Twenty a year of the link between elbow and forearm of a humanoid's arm. Measure from the point where the elbow's axis (x, outward) crosses the forearm's axis (z, up).

The elbow drive's output faces outward at x = 51.5: 48 mm across, six M4 threads on 32 mm, a 3 mm dowel 20 mm above the axis. The upper arm's plate ends at x = 49, and its cover, a drum of 46 mm radius, lies inside that; the link swings round it by 125 degrees. The forearm drive's output faces up at z = -59.5: 28 mm across, four M3 threads on 19 mm. The forearm's ring ends at z = -62.

A 2.5 mm lead comes out of the elbow's hollow shaft and goes down the forearm's. It has to stay inside the link's outline. Two nylon clips glued into the link hold it there, 6.3 mm wide on the elbow's side and 5.3 on the forearm's. A cover will be screwed on outside, near z = -38. Holding 2 kg takes 12 N m at the elbow, and the drive can peak at 57.

Two drive outputs at a right angle, each with a centring rim, call for one stiff piece, so I mill an L from a 7075 block in three set-ups and anodise it. A bolted pair of plates would need screws just where the lead turns.

The elbow side is 8 mm thick and the forearm side 6. Each takes its output in a recess 1.5 mm deep. The elbow's screw heads are sunk, so the cover can lie close.

A slot runs from each centre bore to the corner, 6.4 mm wide in one plate and 5.4 in the other, and the lead lies in it all the way. That splits the lower plate, 36 mm wide, into two strips of 15.3 by 6. At the drive's peak each is twisted by 28.5 N m, and 28,500 × 6 / 829 mm⁴ gives about 206 MPa in shear. 7075 takes that; 6061 would yield at about 160. Holding 2 kg, it is 43 MPa. Two M3 threads at z = -38 take the cover.

The part in CadQuery (millimetres):

```python
"""Elbow link."""

import math
import cadquery as cq

CLEAR = {2: 2.4, 2.5: 2.9, 3: 3.4, 4: 4.5, 5: 5.5, 6: 6.6, 8: 9}
SUNK = {2: 4.4, 2.5: 5.2, 3: 6.2, 4: 7.5, 5: 9.5, 6: 11}  # counterbores
SLIP = 0.04
LEAD_IN = 0.4


class Flange:
    """The two faces by which a drive is bolted between two links. The housing's face is z = 0, and the output looks along +z."""

    def __init__(self, plate, output, output_circle, screw, count, dowel, dowel_radius, way):
        self.plate = plate  # thickness of the links' plates
        self.output = output
        self.output_circle = output_circle
        self.screw = screw
        self.count = count
        self.dowel = dowel
        self.dowel_radius = dowel_radius
        self.way = way  # cable bore


RUNNING_GAP = 1  # between the plates of two links
HUB_RECESS = 1.5
MEDIUM = Flange(plate=8, output=48, output_circle=32, screw=4, count=6, dowel=3, dowel_radius=20, way=12)
SMALL = Flange(plate=6, output=28, output_circle=19, screw=3, count=4, dowel=0, dowel_radius=0, way=8)
ARM_FACE = 41
FOREARM_TOP = 68
ELBOW_HUB = cq.Plane((ARM_FACE, 0, 0), (0, 0, -1), (1, 0, 0))
FOREARM_YAW_HUB = cq.Plane((0, 0, -FOREARM_TOP), (1, 0, 0), (0, 0, 1))
ELBOW_CAP_SCREWS = [(-12, -38), (12, -38)]


def hub_span(drive):
    return drive.plate + RUNNING_GAP, 2 * drive.plate + RUNNING_GAP


def slot_width(drive):
    return drive.screw + 2.4


def drive_hub(body, hub, drive, sunk=False, slot=0):
    """The hub that a drive's output turns: pilot, screws, dowel, cable bore and a slot that leads the cable down the link."""
    front, back = hub_span(drive)
    face = cq.Workplane(hub).workplane(offset=front)
    seat = (drive.output + SLIP) / 2
    holes = (drive.output_circle / 2, 180 / drive.count, 360, drive.count)

    # A seat with its lead-in.
    body = body.cut(face.circle(seat).extrude(HUB_RECESS))
    body = body.cut(cq.Workplane(obj=cq.Solid.makeCone(seat + LEAD_IN, seat, LEAD_IN, face.plane.origin, hub.zDir)))

    body = body.cut(face.circle((drive.way + 1) / 2).extrude(drive.plate))
    body = body.cut(face.polarArray(*holes).circle(CLEAR[drive.screw] / 2).extrude(drive.plate))
    if sunk:
        rear = cq.Workplane(hub).workplane(offset=back)
        body = body.cut(rear.polarArray(*holes).circle(SUNK[drive.screw] / 2).extrude(-(drive.screw + 0.2)))
    if drive.dowel:
        body = body.cut(face.pushPoints([(-drive.dowel_radius, 0)]).circle((drive.dowel + 0.03) / 2).extrude(drive.plate))
    if slot:
        width = slot_width(drive)
        body = body.cut(face.pushPoints([(slot / 2, 0)]).slot2D(slot + width, width).extrude(drive.plate))
    return body


inner, outer = [ARM_FACE + h for h in hub_span(MEDIUM)]
bottom, top = [-FOREARM_TOP + h for h in hub_span(SMALL)]

# Upright plate: its flanks run tangent from the foot to the round head
tangent = math.atan2(top, 18) + math.acos(28 / math.hypot(18, top))
ty, tz = 28 * math.cos(tangent), 28 * math.sin(tangent)
upright = (
    cq.Workplane("YZ", origin=(inner, 0, 0))
    .moveTo(18, bottom)
    .lineTo(18, top)
    .lineTo(ty, tz)
    .threePointArc((0, 28), (-ty, tz))
    .lineTo(-18, top)
    .lineTo(-18, bottom)
    .close()
    .extrude(outer - inner)
)

# Foot plate with a round end
foot = (
    cq.Workplane("XY", origin=(0, 0, bottom))
    .moveTo(0, 18)
    .threePointArc((-18, 0), (0, -18))
    .lineTo(outer, -18)
    .lineTo(outer, 18)
    .close()
    .extrude(top - bottom)
)

part = upright.union(foot)
part = drive_hub(part, ELBOW_HUB, MEDIUM, sunk=True, slot=-bottom)
part = drive_hub(part, FOREARM_YAW_HUB, SMALL, slot=outer)
part = part.cut(
    cq.Workplane("YZ", origin=(inner, 0, 0))
    .pushPoints(ELBOW_CAP_SCREWS)
    .circle(3 / 2)
    .extrude(MEDIUM.plate)
)

result = part
```
